Under a mopping robot's polycarbonate water tank, water must get from the tank to a pump, and from the pump to the cloth. Design the part that guides it along the tank's underside. Positions are in mm from the robot's centre, x across, y to the rear.

- Water leaves the tank at (-39, 106).
- Pump inlet at (-73.1, 94.5), pump outlet at (-83.1, 94.5): 1.4 bores in the tank's floor.
- The floor is 3 thick and may be recessed by 0.6.
- The cloth's upper face is 2 below the floor. Its front edge is at y 66.3, and it is 294 wide there.
- The cloth must be wetted evenly across its width, at 1 to 4 ml/min.
- Suction and delivery may not leak into each other.
- Fastening patches take up x ±100 to ±124, y 85 to 101.
- 100,000 a year.

Hoses don't fit in 2 mm, so I mould open channels into a flat cover and let the tank's floor close them. Polycarbonate, like the tank, can be welded to it ultrasonically.

The cover is 2.6 mm thick. It sits 0.6 mm deep in the floor, which locates it for welding, and reaches down to the cloth. Channels are 3 mm wide and 1.6 mm deep over a 1 mm bottom, with 2.5 mm of land at their outer sides for the weld. Flat lands wouldn't weld tight, and suction and delivery could leak into each other. So a pointed ridge, 0.4 mm high with a 60° tip, runs right round the suction channel, and another round the delivery channels, for the ultrasound to melt. Their tips are 0.9 mm from the channels' edges, and a land between two channels has a ridge for each. Until they melt, 0.2 mm of the cover still stands in the recess and locates it.

There are two separate ways. One runs from the tank's outlet to the pump. The other runs from the pump to the middle of the robot and forks twice, to four outlets at x = ±35 and ±105, y = 77. Each outlet has the same length of channel behind it, so on a level floor none is favoured, and at 4 ml/min each gives 1 ml/min through a 1.2 mm hole. The channels don't meter the water, though: from the first fork to an outlet they take only about 5 Pa, or 0.5 mm of water. On a floor that slopes 1 in 100 across the robot, one outer outlet lies 2.1 mm lower than the other, and gets more. Even wetting then rests on the cloth, which lies against the holes and draws most where it is driest; that this is enough isn't shown. The delivery rows are 6 mm apart, which leaves 3 mm of land between them; between suction and delivery there are 2.5 mm. The outer outlets stay clear of the fastening patches.

The part in build123d (millimetres):

```python
"""Channel cover."""

from math import copysign
from build123d import *

DRAFT = 0.5
TANK_Z = 6
COVER_SINK = 0.6
PAD_T = 4
FILLER = (-39, 106)
PUMP = (-78.1, 117)
PUMP_PORT = 5
NIPPLE_Y = 94.5
SUMP = FILLER
OUTLET_Y, OUTLET_D, OUTLETS, ROW_PITCH = 77, 1.2, (-105, -35, 35, 105), 6
RIDGE_SPAN, RIDGE_W, RIDGE_H, RIDGE_SLOPE = 4.8, 0.5, 0.4, 30  # the span is from tip to tip across a channel


def disc(d, *centres):
    with BuildSketch() as outline:
        with Locations(*([c[:2] for c in centres] or [(0, 0)])):
            Circle(d / 2)
    return outline.sketch


def bar(a, b, width):
    """A round-ended bar from centre to centre."""
    with BuildSketch() as outline:
        SlotCenterPoint(((a[0] + b[0]) / 2, (a[1] + b[1]) / 2), b, width)
    return outline.sketch


def prism(sketch, start, end, slope=DRAFT, on=Plane.XY):
    """The sketch extruded from one level to another; it narrows on the way by its draft."""
    base = on.offset(start)
    way = base.z_dir * copysign(1, end - start)
    solids = [Solid.extrude(base * face, way * abs(end - start)) for face in sketch.faces()]
    if slope:
        solids = [s.draft([f for f in s.faces() if abs(f.normal_at().dot(way)) < 0.5], Plane(base.origin, z_dir=way), slope) for s in solids]
    return solids


def pad(sketch, start, end, slope=DRAFT, on=Plane.XY):
    add(prism(sketch, start, end, slope, on))


def pocket(sketch, start, end, slope=DRAFT, on=Plane.XY):
    add(prism(sketch, start, end, slope, on), mode=Mode.SUBTRACT)


NIPPLES = [(PUMP[0] + s * PUMP_PORT, NIPPLE_Y) for s in (1, -1)]  # to the pump, from the pump


def channels(width):
    """Two separate ways: from the sump to the pump, and from the pump to the middle, where it forks twice, so that every outlet has the same way."""
    fork, feed, middle = OUTLET_Y + ROW_PITCH, OUTLET_Y + 2 * ROW_PITCH, sum(OUTLETS[2:]) / 2
    lines = [[SUMP, (SUMP[0], NIPPLE_Y), NIPPLES[0]], [NIPPLES[1], (NIPPLES[1][0], feed), (0, feed), (0, fork)]]
    lines += [[(-middle, OUTLET_Y), (-middle, fork), (middle, fork), (middle, OUTLET_Y)], *([(x, OUTLET_Y) for x in pair] for pair in (OUTLETS[:2], OUTLETS[2:]))]
    with BuildSketch() as plan:
        add([bar(a, b, width) for line in lines for a, b in zip(line, line[1:])])
    return plan.sketch


def cover_plan(more=0):
    return channels(8 + more) + bar(*NIPPLES, 8 + more)


with BuildPart() as cover:
    pad(cover_plan(), TANK_Z + COVER_SINK, PAD_T, 0)
    pocket(channels(3), TANK_Z + COVER_SINK, PAD_T + 1, 0)
    pocket(disc(OUTLET_D, *[(x, OUTLET_Y) for x in OUTLETS]), TANK_Z, PAD_T, 0)
    # A pointed ridge round each way, drawn as moulded; it melts into the weld
    pad(channels(RIDGE_SPAN + RIDGE_W) - channels(RIDGE_SPAN - RIDGE_W), TANK_Z + COVER_SINK, TANK_Z + COVER_SINK + RIDGE_H, RIDGE_SLOPE)

result = cover.part
```
